A flat servo inside a drone's right wing moves the elevon, and this part holds it between skins about 19 mm apart. With the servo arm's hub as datum, x outboard along the elevon's hinge line, which is swept back 12 degrees, and y forward square to it, the case spans x −39 to −5 and y −26 to 8 and is 13 mm thick; its three lugs, 1.5 mm thick, have screw holes at (−43, 3), (−43, −21) and (−1, −21). It must come out downwards through a 55 x 38 mm opening in the lower skin, centred at (−21, −9). A cover over that opening has four screws, 31 mm to each side and 15 mm fore and aft of its centre. Servo and cover are held by 2.2 x 6.5 mm tapping screws. The lead leaves inboard at y −9. The servo gives 1.5 N m on a 12 mm arm, which points down. 200 a year are wanted.

1.5 N m on a 12 mm arm is 125 N in the pushrod, and thin skins cannot take that at three screw points. A frame bonded to both skins can: it has about 1170 mm² on the upper one, ledges included, and 850 mm² on the lower, so the mean shear is 0.06 MPa. But the pushrod runs 12 mm below the hub, just under the lower skin, so the lower bond takes about 150 N, or 0.18 MPa, and the upper one a small pull the other way. The pushrod also pulls 21 mm outboard of the frame's centre. Even if the lower bond took all of that twist, its corners would see about 0.3 MPa, still little for a glued joint.

The frame is 70 x 43 mm round a 54 x 38 mm window, through which the servo passes. The side rails are 8 mm wide because they also take the cover's screws; the front and rear ones are 2.5 mm.

Three ledges reach down from the upper skin to the top of the lugs. The servo is lifted against them and screwed from below, so it can be changed without opening the wing. All pilot holes are 1.7 mm, and a 6 mm slot lets the lead out inboard.

Top and bottom follow the wing's curves. Powder-printed PA12 makes those faces and the ledges in one piece and holds self-tapping screws.

The model, in CadQuery:

```python
"""Right servo frame, built in its place in the drone: x runs outboard from the drone's centreline, y forward and z up.

The brief's datum, the servo arm's hub, is SERVO, at about (993.4, 118.8, 207.6).
"""

import math
import cadquery as cq

JOINT = 280
TIP = 1400
HALF_SPAN = 1600
BOND = 0.1
STRAIGHT = 800  # from here to the tip cap the panel is a straight taper
REFLEX = 0.9  # share of the chord at which the mean line dips under it
WING_ROWS = [
    (0, 612, -100, 231, 198, 114, 13),
    (70, 584, -91, 232, 198, 111, 13),
    (140, 531, -67, 234, 198, 104, 12),
    (210, 480, -35, 236, 199, 93, 10),
    (JOINT, 440, 0, 237, 200, 79, 9),
    (380, 401, 37, 237, 204, 59, 7),
    (480, 371, 57, 235, 209, 44, 6),
    (620, 330, 62, 229, 212, 31, 4),
    (STRAIGHT, 276, 40, 219, 211, 24, 3),
    (TIP, 96, -72, 184, 192, 15, 1),
    (1520, 55, -94, 177, 187, 12, 1),
    (1575, 14, -104, 175, 184, 8, 0),
    (HALF_SPAN, -30, -108, 177, 182, 4, 0),
]
SPANS, *COLUMNS = zip(*WING_ROWS)
ELEVON_SHARE = 0.25
LINK = 185
SERVO_Y = 60
SERVO_NECK = 5
SERVO_LUGS, LUG_T = [(-43, 3), (-43, -21), (-1, -21)], 1.5  # from the servo arm's hub
SERVO_BAY, SERVO_WINDOW, SERVO_FRAME = (LINK - 21, SERVO_Y - 9), (54, 38), (70, 43)
COVER_SCREWS = [(SERVO_BAY[0] + a, SERVO_BAY[1] + b) for a in (-31, 31) for b in (-15, 15)]
PILOT_SMALL = 1.7


def slopes(column):
    """Slopes of a spline through one column of the rows: level on the centreline, straight along the elevon."""
    gaps = [b - a for a, b in zip(SPANS, SPANS[1:])]
    rates = [(b - a) / gap for a, b, gap in zip(column, column[1:], gaps)]
    out, straight = [0, *rates[1:], 1.3 * rates[-1]], SPANS.index(STRAIGHT)
    out[straight + 1] = rates[straight]
    for k in [k for k in range(1, len(gaps)) if k - straight not in (0, 1)] * 30:
        out[k] = (gaps[k] * (3 * rates[k - 1] - out[k - 1]) + gaps[k - 1] * (3 * rates[k] - out[k + 1])) / (2 * (gaps[k - 1] + gaps[k]))
    return out


SLOPES = [slopes(column) for column in COLUMNS]


def station(x):
    """The row at any x."""
    k = min(sum(span <= abs(x) for span in SPANS), len(SPANS) - 1) - 1
    gap = SPANS[k + 1] - SPANS[k]
    t = (abs(x) - SPANS[k]) / gap
    return [c[k] + t * t * (3 - 2 * t) * (c[k + 1] - c[k]) + gap * t * (1 - t) * ((1 - t) * m[k] - t * m[k + 1]) for c, m in zip(COLUMNS, SLOPES)]


def half_thickness(s):
    """The NACA four-digit form at the share s of the chord, for a thickness of 1."""
    return 5 * (0.2969 * math.sqrt(s) - 0.126 * s - 0.3516 * s**2 + 0.2843 * s**3 - 0.1036 * s**4)


def foil(x, u):
    """A point of the skins' inner face; u is 0 at the leading edge, and 1 or -1 at the trailing edge above or below."""
    y0, y1, z0, z1, thick, camber = station(x)
    s = u * u
    mean = camber * 7 * s * (1 - s) * (1 - s / REFLEX)
    return y0 + (y1 - y0) * s, z0 + (z1 - z0) * s + mean + math.copysign(thick * half_thickness(s), u)


def skin_point(x, u, lift):
    """The same point, lifted outward square to the skin and kept in its section; the trailing edge is trimmed upright."""
    (y, z), (yu, zu), (yv, zv), (yx, zx) = foil(x, u), foil(x, min(u + 1e-5, 1)), foil(x, max(u - 1e-5, -1)), foil(x + 0.01, u)
    run = math.hypot(yu - yv, zu - zv)
    ny, nz = (zu - zv) / run, (yv - yu) / run
    lift *= math.hypot(1, ((yx - y) * ny + (zx - z) * nz) / 0.01)
    return cq.Vector(x, y + lift * ny * (1 - u**6), z + lift * nz)


def share(x, y, side):
    """The u of the place above (side 1) or below (side -1) a point of the plan."""
    low, high = 0.0, 1.0
    for _ in range(26):
        mid = (low + high) / 2
        low, high = (mid, high) if foil(x, side * mid)[0] > y else (low, mid)
    return side * low


def height(x, y, side):
    return foil(x, share(x, y, side))[1]


def steps(first, last, count):
    return [first + (last - first) * k / count for k in range(count + 1)]


def stations(x0, x1):
    return steps(x0, x1, min(max(round(abs(x1 - x0) / 12), 6), 60))


def curve(points):
    return cq.Edge.makeSpline(points, parameters=list(range(len(points))))


def wing_solid(x0, x1, lift, u1=1.0):
    """The whole section, out to a lift and back to u1."""
    return cq.Solid.makeLoft([section(x, lift, u1) for x in stations(x0, x1)])


def section(x, lift, u1=1.0):
    points = [skin_point(x, u, lift) for u in steps(-u1, u1, 48)]
    return cq.Wire.assembleEdges([curve(points), cq.Edge.makeLine(points[-1], points[0])])


def on_skin(x, y, side):
    """A place on the skin, with z pointing out of it."""
    here, across, ahead = (cq.Vector(x + a, y + b, height(x + a, y + b, side)) for a, b in ((0, 0), (0.5, 0), (0, 0.5)))
    return cq.Plane(origin=here, xDir=across - here, normal=(across - here).cross(ahead - here) * side)


def middle(x, y):
    return (height(x, y, 1) + height(x, y, -1)) / 2


def hinge_point(x):
    y = station(x)[1] + ELEVON_SHARE * (station(x)[0] - station(x)[1])
    return cq.Vector(x, y, middle(x, y))


def at(place, x=0.0, y=0.0, z=0.0):
    return (place * cq.Location((x, y, z))).toTuple()[0]


HINGE_WAY = (hinge_point(TIP) - hinge_point(STRAIGHT)).normalized()
HINGE = cq.Location(
    cq.Plane(origin=hinge_point(STRAIGHT), xDir=HINGE_WAY, normal=HINGE_WAY.cross(cq.Vector(0, 1, 0.025)))
)  # x outboard on the hinge, y forward in the wing
SERVO = HINGE * cq.Location((LINK, SERVO_Y, 0))


def hinge_height(s, y, side):
    """The height of a skin in the hinge's frame."""
    z = 0.0
    for _ in range(2):
        px, py, pz = at(HINGE, s, y, z)
        z += height(px, py, side) - pz
    return z


def cover_screws():
    return [on_skin(*at(HINGE, s, y, hinge_height(s, y, -1))[:2], -1) for s, y in COVER_SCREWS]


def make_right_servo_frame():
    """Bonded between both skins; the servo is screwed to its ledges from below."""
    bay = (*SERVO_BAY, 0)
    window = cq.Workplane("XY", origin=bay).box(*SERVO_WINDOW, 50).edges("|Z").fillet(2)
    lead = cq.Workplane("XY", origin=(LINK - 50, SERVO_BAY[1], -20)).box(20, 6, 23, centered=(True, True, False))  # way for the lead
    ring = cq.Workplane("XY", origin=bay).box(*SERVO_FRAME, 40).edges("|Z").fillet(3).cut(window).cut(lead)

    ledges = (
        cq.Workplane(cq.Plane(SERVO))
        .workplane(offset=LUG_T / 2)
        .pushPoints([(x + (3 if x > -SERVO_NECK else -3), y) for x, y in SERVO_LUGS])
        .rect(13, 8)
        .extrude(15)
    )
    lug_pilots = cq.Workplane(cq.Plane(SERVO)).pushPoints(SERVO_LUGS).circle(PILOT_SMALL / 2).extrude(15)

    frame = (
        cq.Workplane(obj=ring.val().moved(HINGE))
        .union(ledges)
        .intersect(cq.Workplane(obj=wing_solid(920, 1040, -BOND, 0.95)))
        .cut(lug_pilots)
    )
    for place in cover_screws():
        frame = frame.cut(cq.Workplane(place).workplane(offset=-8).circle(PILOT_SMALL / 2).extrude(9))
    return frame


result = make_right_servo_frame()
```
